- What it does: one of two facing contacts that grip a fuse's knife blade and carry half of its 630 A each, at no more than 3.5 A/mm².
- Datum: the copper mounting face z = 0, the blade's mid-plane x = 0, the middle of the jaw y = 0.
- Blade: 6 mm thick. It enters from the front, ends up between z = 14 and 46, and overlaps the jaw by at least 24 mm along y.
- Mounting: two 5 mm rivets at x = 20, y ±7.5.
- Spring: a separate steel clip presses the contact toward the blade with 105 N at z = 40. It locates by a tang 4 mm high and 1.2 mm thick.
- A plastic guard lies in front, from z = 49.
- The blade may arrive slightly off centre; closing force should stay low.
- Quantity: 240,000 a year.

Half the current, 315 A, at 3.5 A/mm² needs 90 mm². I use ETP copper strip 30 x 3 mm, bent to an L with a flared tip, in a progressive die. Copper carries the current and the steel clip supplies the force, so the leaf needs no preload of its own.

The leaf touches the blade along a line at z = 34. From there it flares outward at 10° to z = 46, which makes a mouth about 10 mm wide for the 6 mm blade. A steeper flare would raise the closing force.

The clip's tang sits in a 2.4 x 4.4 mm slot in the flare. That is beyond the contact line, so the slot takes nothing from the current's path. Even the full 105 N with no blade in place bends the root to only 105 x 38.5 / 45 = 90 MPa. The leaf is silvered after forming.

The model, in OpenSCAD:

```openscad
// Jaw leaf. Here the copper mounting face lies at z = 24, not 0: take 24 off for the brief's z.

$fn = 96;

SIDES = [-1, 1];
BLADE_T = 6;
BLADE_H = 32;
BLADE_Z = 38;
COPPER = 4;
PAD_Z = 20;
JAW_W = 30;
LEAF_T = 3;
FLARE = 10;
CONTACT_Z = 58;
RIVET = 5.1;
RIVET_X = 20;
RIVET_Y = 7.5;
SPRING_Z = 64;
TANG_W = 4;
SEAT_W = 2.4;
SEAT_H = TANG_W + 0.4;
SEAT_Z = SPRING_Z + 0.2;

// Heading from one point to the next, and the unit normal to its left.
function heading(a, b) = atan2(b.y - a.y, b.x - a.x);
function normal(a) = [-sin(a), cos(a)];

// Arc about the corner b, at a distance to the left of the centre line.
function bend(a, b, c, r, side) =
    let (
        start = heading(a, b),
        turn = heading(b, c) - start,
        s = sign(turn),
        centre = b + s * r / cos(turn / 2) * normal(start + turn / 2),
        steps = ceil($fn * abs(turn) / 360)
    )
    [for (i = [0 : steps]) centre + (side - s * r) * normal(start + turn * i / steps)];

// One edge of a strip, at a distance to the left of its centre line.
function edge(path, r, side) =
    let (n = len(path) - 1)
    [
        path[0] + side * normal(heading(path[0], path[1])),
        for (i = [1 : n - 1]) each bend(path[i - 1], path[i], path[i + 1], r, side),
        path[n] + side * normal(heading(path[n - 1], path[n]))
    ];

// Bent strip along a centre line in XZ, with an inner bend radius.
module strip(path, t, radius, width) {
    left = edge(path, radius + t / 2, t / 2);
    right = edge(path, radius + t / 2, -t / 2);
    rotate([90, 0, 0])
        linear_extrude(width, center = true)
            polygon(concat(left, [for (i = [len(right) - 1 : -1 : 0]) right[i]]));
}

// The middle of a leaf's flare.
function flare_x(z) = (BLADE_T + LEAF_T) / 2 - 0.02 + (z - CONTACT_Z) * tan(FLARE);

LEAF_Z = PAD_Z + COPPER + LEAF_T / 2;
LEAF_PATH = [
    [RIVET_X + 7.5, LEAF_Z],
    [6, LEAF_Z],
    for (z = [CONTACT_Z, BLADE_Z + BLADE_H]) [flare_x(z), z]
];

// unstressed with the blade in; the spring's seat lies beyond the contact line, out of the current's way
module jaw_leaf() {
    difference() {
        strip(LEAF_PATH, LEAF_T, LEAF_T, JAW_W);
        for (s = SIDES)
            translate([RIVET_X, s * RIVET_Y, PAD_Z])
                cylinder(d = RIVET, h = BLADE_Z - PAD_Z);
        translate([flare_x(SEAT_Z), 0, SEAT_Z])
            rotate([0, FLARE, 0])
                cube([2 * LEAF_T, SEAT_W, SEAT_H], center = true);
    }
}

jaw_leaf();
```
